One stud on a cable cutter's moving handle serves two neighbours: a swinging latch outside and a wire spring inside.

- The handle is a channel 12.5 mm wide outside, with 2 mm cheeks and a 4 mm hole through both.
- The latch is 1.5 mm thick with a 5.2 mm hole. It turns against one cheek's outside.
- Between latch and cheek goes an M5 wave washer, 1 mm high when free, which must be squeezed to 0.7 mm. Its friction keeps the latch where the thumb leaves it, for the tool's whole life.
- The opening spring's loop, 8.6 mm inside, hangs on the stud between the cheeks.
- With the handles locked, the latch pushes with up to about 50 N.
- Wet and dusty use; 30,000 a year; no servicing.

The latch's friction depends on one length, so that length must not depend on how hard the rivet is set. A shoulder fixes it: 5 mm in diameter and 2.2 mm long, it seats on the cheek and leaves exactly the latch's 1.5 mm plus 0.7 mm for the washer. A screw could be overtightened or come loose.

Outside, an 8 mm head, 1.5 mm thick, keeps the latch on. Inside, a 3.9 mm stem crosses both cheeks and carries the spring's loop on its way. The far end is set into a 5.2 mm closing head, 1.4 mm high. The 50 N of the latch is slight for these sections: on the 3.9 mm stem it makes about 4 MPa in shear.

The blank is cold headed from C10C, which is soft enough to set, and nickel plated.

CAD program (FreeCAD, mm):

```python
"""Latch rivet."""

import math

import FreeCAD as App
import Part
from FreeCAD import Vector

LATCH_T = 1.5
WAVE_GAP = 0.7
NECK_W = 12.5
STEM_D = 4
SHOULDER_D = 5
SHOULDER_L = WAVE_GAP + LATCH_T
SLIP = 0.1
STEM_R = (STEM_D - SLIP) / 2
STEM_END = SHOULDER_L + NECK_W

# the latch rivet
c45 = math.sqrt(0.5)
head_arc = Part.Arc(
    Vector(3, 0, -1.5),
    Vector(3 + c45, 0, -0.5 - c45),
    Vector(4, 0, -0.5),
).toShape()
side = Part.makePolygon([
    Vector(4, 0, -0.5),
    Vector(4, 0, 0),
    Vector(SHOULDER_D / 2, 0, 0),
    Vector(SHOULDER_D / 2, 0, SHOULDER_L),
    Vector(STEM_R, 0, SHOULDER_L),
    Vector(STEM_R, 0, STEM_END),
    Vector(2.6, 0, STEM_END),
    Vector(2.6, 0, STEM_END + 0.4),
])
tip_arc = Part.Arc(
    Vector(2.6, 0, STEM_END + 0.4),
    Vector(1.6 + c45, 0, STEM_END + 0.4 + c45),
    Vector(1.6, 0, STEM_END + 1.4),
).toShape()
inner = Part.makePolygon([
    Vector(1.6, 0, STEM_END + 1.4),
    Vector(1.3, 0, STEM_END + 1.4),
    Vector(0, 0, STEM_END + 0.9),
    Vector(0, 0, -1.5),
    Vector(3, 0, -1.5),
])
profile = Part.Face(Part.Wire([head_arc] + side.Edges + [tip_arc] + inner.Edges))
result = profile.revolve(Vector(0, 0, 0), Vector(0, 0, 1), 360)

Part.show(result)
```
